A stainless pin is wound up and down in this part to set its height over a flat deck. The holder has a 13 H7 hole through 16 mm of aluminium, and its underside, the datum, is 31 mm above the deck. The pin has a 7.97 mm shank, 33 mm long, below an M10 x 1 thread with a 45-degree shoulder, and its tip works from the deck to 10 mm above it. Wound on past the deck, it must stop within about half a millimetre, before it jacks up the arm. A lock nut pulls the pin upward against a washer on the holder's top. The tip should stay within 0.2 mm sideways even with the nut loose. Five are made a year.

Stainless threads tend to seize in stainless or aluminium, so I turn this part from phosphor bronze.

The lock nut pulls upward, so a flange of 19 x 1.5 mm sits under the holder and takes that pull; the press fit, 0.04 mm over size, only keeps the bush in place. The body is 15.5 mm long and ends 0.5 mm below the holder's top, so the washer bears on the holder.

A thread alone is a loose guide. An 8 H7 bore, 8 mm long, reaches down to 6.5 mm below the holder, close to the work. With 0.03 mm of play the tip strays 0.03 / 8 x 28.5 = 0.11 mm at the deck. But H7 lets the bore come out up to 0.015 mm over size, and with 0.045 mm of play the tip strays 0.045 / 8 x 28.5 = 0.16 mm, still within the 0.2 mm. A nose (NOSE_L) of only 4.5 mm would leave a bore 6 mm long, and the tip would stray up to 0.045 / 6 x 29.5 = 0.22 mm, which misses the 0.2 mm by 0.02 mm.

Above the bore a conical seat starts 1.5 mm over the datum. The pin's shoulder meets it when the tip is 0.5 mm past the deck. A relief separates the seat from 11 mm of thread.

CAD program (build123d, mm):

```python
"""Pin bush."""

from build123d import *

FOOT_RISE = 30  # bench to the beams' underside
BEAM_H = 80
DECK_Z = FOOT_RISE + BEAM_H
PLATE_T = 18
PLATE_Z = DECK_Z + 13
PLATE_TOP = PLATE_Z + PLATE_T
PIN_D = 8
PIN_TIP_L = 33
PIN_THREAD = 10
BUSH_D, BUSH_PRESS, BUSH_L = 13, 0.04, 15.5
FLANGE_D, FLANGE_T = 19, 1.5
NOSE_D, NOSE_L = 11, 6.5  # the bush's guide reaches so far under the holder
PIN_OVER = 0.5  # so far past the deck the pin's shoulder seats in the bush: it can't jack the arm with more than 20 N
BUSH_RELIEF_D, BUSH_RELIEF_L = 10.2, 3  # at the end of the thread
SEAT_Z = DECK_Z - PIN_OVER + PIN_TIP_L - PLATE_TOP  # in the bush
EDGE = 0.5
ON = (Align.CENTER, Align.CENTER, Align.MIN)
UNDER = (Align.CENTER, Align.CENTER, Align.MAX)

with BuildPart() as bush:
    Cylinder((BUSH_D + BUSH_PRESS) / 2, BUSH_L, align=ON)
    Cylinder(FLANGE_D / 2, FLANGE_T, align=UNDER)
    Cylinder(NOSE_D / 2, NOSE_L, align=UNDER)
    rims = bush.edges().filter_by(GeomType.CIRCLE).sort_by(Axis.Z)
    chamfer([rims[0], rims[-1]], EDGE)
    Hole(PIN_D / 2)  # guide, H7
    seat = (BUSH_RELIEF_D - PIN_D) / 2
    with Locations((0, 0, SEAT_Z + seat)):
        Cone(PIN_D / 2, BUSH_RELIEF_D / 2, seat, align=UNDER, mode=Mode.SUBTRACT)  # seat of the pin's shoulder, and the guide's lead-in
        Cylinder(BUSH_RELIEF_D / 2, BUSH_RELIEF_L - seat, align=ON, mode=Mode.SUBTRACT)
        Cylinder(PIN_THREAD / 2, BUSH_L, align=ON, mode=Mode.SUBTRACT)  # M10 x 1

result = bush.part
```
